- Two of these hinge a tube bender: one joins the link to the wheel, the other to the shoe. 16,000 are needed a year, cheaply.
- Datum: the link's front face. Behind it is a seat 10.4 mm across and 7 mm deep, then a 6.5 mm hole through the last 3 mm. The hole's mouth has a 0.3 mm chamfer.
- In front, wheel or shoe turns on the pin in a 10.5 mm bore. With the wave washers as fitted, each stack is 21.6 mm high. The washers are 21 mm across and push forward with up to 1.8 kN.
- Side load 1.35 kN, 10 mm in front of the face. Nothing supports the front end.
- At the end of travel a handle passes about 2.8 mm from the rim of the shoe's washer, and farther from its middle.
- It must never work loose, and need not come apart.

Since the joint need not come apart, a shouldered rivet does the work of a bolt and nut at less cost. It is cold headed from 23MnB4 wire, ground on the shank and zinc plated. The steel stays unhardened so that the tail can be riveted.

The shank is 10.4 mm, which turns freely in the 10.5 mm bore. The side load bends it with 13.5 N m, about 120 MPa. The full shank goes 7 mm into the link, so there is no step at the face, where the bending is greatest.

Its shoulder lands on the seat's floor. That fixes the head 21.6 mm from the face and so sets the washers' squeeze. The 6.4 mm tail only holds the pin in: 1.8 kN on 32 mm² is 56 MPa. It is riveted over to a 10 mm head behind the link.

The front head is 18 mm across to cover most of the washer, and 3 mm thick to stay under the passing handle.

The model, in FreeCAD:

```python
"""Pivot pin."""

import FreeCAD as App
import Part
from FreeCAD import Vector

WIDTH = 20  # wheel and shoe
PIVOT_D = 10.5  # the bore of a DIN 137 B 10 washer
LINK_T = 10
LINK_HOLE = 6.5
PIN_DEEP = 7  # each pin's full shank stands so deep in the link, size for size, and is tight once plated
WASHER_FREE = 2.1
WASHER_GAP = WASHER_FREE - 0.5
HEAD_D, HEAD_H, HEAD_EDGE = 18, 3, 0.8
SHANK_D, SHANK_L, TAIL_D, PIN_EDGE = PIVOT_D - 0.1, WIDTH + WASHER_GAP, LINK_HOLE - 0.1, 0.3
RIVET_D, RIVET_H = 10, 3


def circles(shape):
    return [e for e in shape.Edges if isinstance(e.Curve, Part.Circle)]


def pin_blank(tail):
    """A shouldered rivet whose tail ends so far behind z = 0, the link's face."""
    r, t, top = SHANK_D / 2, TAIL_D / 2, SHANK_L + HEAD_H
    end = Part.makeCylinder(t, tail - PIN_DEEP, Vector(0, 0, -tail))
    shank = Part.makeCylinder(r, PIN_DEEP + SHANK_L, Vector(0, 0, -PIN_DEEP))
    head = Part.makeCylinder(HEAD_D / 2, HEAD_H, Vector(0, 0, SHANK_L))
    pin = end.fuse(shank).fuse(head).removeSplitter()
    pin = pin.makeFillet(PIN_EDGE, [e for e in circles(pin) if e.Curve.Center.z < -PIN_DEEP + 0.01])
    return pin.makeFillet(HEAD_EDGE, [e for e in circles(pin) if e.Curve.Center.z > top - 0.01])


# the tail, riveted over
rivet = Part.makeCylinder(RIVET_D / 2, RIVET_H, Vector(0, 0, -LINK_T - RIVET_H))

result = pin_blank(LINK_T + RIVET_H / 2).fuse(rivet).removeSplitter()
result = result.makeFillet(
    RIVET_H * 0.8, [e for e in circles(result) if e.Curve.Center.z < -LINK_T - RIVET_H + 0.01]
)
Part.show(result)
```
